Where the rubber cable leaves our hand-held tester it gets bent every day, and it would kink at the case wall. Design the piece that spreads that bend.

Measure from the inside of the case wall, outward along the cable. The wall is 2.7 to 2.9 mm thick, slightly bowed, and splits through the middle of a 12.5 mm hole, so the piece can be laid in before the case closes. Outside the wall, a soft grip band has a 16.2 mm hole; its outer face lies at 7.5 mm. Inside, a cable clamp leaves 4.5 mm free. The clamp takes the cable's pull.

The cable is 8.8 mm across, bought to within 0.3, and has to be threaded through by hand. We build 20,000 testers a year.

Bending should start gradually, so the piece is soft and tapers: TPE, 16.2 mm across where it leaves the band and 13.4 mm at the tip, about 20 mm further out. Three grooves, 2 mm wide and cut down to 11 mm, let that length flex. They leave 1.3 mm of wall over the bore.

A 2 mm flange sits behind the case wall and overlaps the 12.5 mm hole by 1.85 mm all round. The neck is 3.4 mm long, enough for the bowed wall.

The bore is 9.4 mm at the flange end, so even a 9.1 mm cable starts easily. It narrows to 8.4 mm in the tip, which grips even an 8.5 mm sheath. The mould parts along the axis, which frees neck and grooves, and a core pin draws out at the wide end.

The model, in build123d:

```python
"""Bend relief. The cable goes in at the wide end of the bore, and is tight in the tip.

z runs outward along the cable from the flange's inner end, which lies about 2.5 mm inside the case wall's inner face.
"""

from build123d import *

CABLE_D = 8.8  # bought to within 0.3
RELIEF_L = 29.5
RELIEF_D = 16.2
RELIEF_TIP_D = 13.4
RELIEF_FOOT = 10
NECK_D, NECK_Z, NECK_L, RELIEF_BORE, RELIEF_MOUTH = 12.5, 2, 3.4, CABLE_D - 0.4, CABLE_D + 0.6
GROOVE_D, GROOVE_W, GROOVE_Z, GROOVE_PITCH, GROOVE_COUNT = 11, 2, 17, 3.2, 3


def rounded(corners):
    """A polygon; a third number rounds that corner."""
    with BuildSketch() as sketch:
        Polygon(*[c[:2] for c in corners], align=None)
        for x, y, radius in (c for c in corners if len(c) == 3):
            fillet(sketch.vertices().sort_by_distance((x, y, 0))[0], radius)
    return sketch.sketch


def turned(*corners):
    """A round body about z from corners (radius, z)."""
    with BuildPart() as part:
        with BuildSketch(Plane.YZ):
            add(rounded(corners))
        revolve(axis=Axis.Z)
    return part.part


def ring(outer_d, inner_d, z0, z1):
    return turned((inner_d / 2, z0), (outer_d / 2, z0), (outer_d / 2, z1), (inner_d / 2, z1))


with BuildPart() as part:
    add(turned((RELIEF_MOUTH / 2, 0), (RELIEF_D / 2, 0), (RELIEF_D / 2, RELIEF_FOOT),
               (RELIEF_TIP_D / 2, RELIEF_L, 0.5), (RELIEF_BORE / 2, RELIEF_L), (RELIEF_BORE / 2, GROOVE_Z - 1)))
    add(ring(2 * RELIEF_D, NECK_D, NECK_Z, NECK_Z + NECK_L), mode=Mode.SUBTRACT)
    with Locations([(0, 0, GROOVE_Z + k * GROOVE_PITCH) for k in range(GROOVE_COUNT)]):
        add(ring(2 * RELIEF_D, GROOVE_D, 0, GROOVE_W), mode=Mode.SUBTRACT)

result = part.part
```
